A servo motor steers a truck's drive unit through a pinion and a large ring gear. This plate holds the motor above the gears. The datum is the pinion's axis, with x pointing away from the ring gear's axis, which lies at x −162.

- Motor: 70 mm pilot, 6 long, and four M6 screws on a 92 mm square.
- Three posts from below, each with a 15 mm spigot 5 long, at (45, 78), (45, −78) and (80, 0). M10 screws pass down through them, with hardened washers 28 mm wide and 4 thick under their 16 mm heads.
- An M12 proximity switch at (−66, 56).
- The drive motor turns about the ring gear's axis and reaches out to radius 86.
- Tooth force: 1.7 kN rated, 3.4 kN peak.
- The gears have 0.2 mm of backlash, so their centre distance must hold.
- 100 a year.

Only four holes decide whether the gears mesh: the motor's pilot and the three post seats. The outline and the rest can be rougher. So the plate is laser-cut from S235 with those four holes undersize, and they are then bored in one clamping. Their spacing does not depend on the laser or on a second set-up.

At 12 mm thick the plate takes the 6 mm pilot from above and the 5 mm spigots from below at full depth, and gives the M6 motor screws threads in the plate itself.

The posts stand on the far side of the pinion from the ring gear, where there is room. Toward the drive motor the edge is a 92 mm radius arc, 6 mm clear of the turning parts. The switch has a 12.5 mm clearance hole, since its nuts clamp it. Outer corners are rounded to 12 mm, and the plate is powder-coated. The four bores, the M6 threads and the faces under motor, posts and washers are masked: a coat 0.08 mm thick would narrow each bore by 0.16 mm, too tight for pilot and spigots, and would creep under the screws' clamping force.

CAD program (FreeCAD, mm):

```python
"""Steering plate."""

import FreeCAD as App
import Part
from FreeCAD import Vector

PLATE_T = 12
MODULE = 3
GEAR_TEETH = 90
PINION_TEETH = 18
PINION_R = MODULE * (GEAR_TEETH + PINION_TEETH) / 2
STEER_FLANGE = 92
STEER_POSTS, INDEX_AT = [(45, 78), (45, -78), (80, 0)], (-66, 56)  # from the pinion, x outward
STEER_PILOT = 70
POST_SEAT = 15
SIDES = (1, -1)  # left, right


def four(a, b, x=0.0, y=0.0):
    return [(x + i * a / 2, y + j * b / 2) for i in SIDES for j in SIDES]


def outline(*points):
    points = [Vector(x, y, 0) for x, y in points]
    return Part.Face(Part.makePolygon(points + points[:1]))


def about_x(*half):
    return [*half, *((x, -y) for x, y in reversed(half))]


def holes(d, *places):
    return [Part.makeCylinder(d / 2, PLATE_T, Vector(x, y, 0)) for x, y in places]


corners = about_x((-84, 78), (55, 98), (100, 20))
part = outline(*corners).extrude(Vector(0, 0, PLATE_T))
upright = [e for e in part.Edges if abs(e.CenterOfMass.z - PLATE_T / 2) < 1e-6]
part = part.makeFillet(12, upright)
part = part.cut(
    holes(184, (-PINION_R, 0))
    + holes(STEER_PILOT, (0, 0))
    + holes(6, *four(STEER_FLANGE, STEER_FLANGE))
    + holes(POST_SEAT, *STEER_POSTS)
    + holes(12.5, INDEX_AT)
)

result = part
Part.show(result)
```
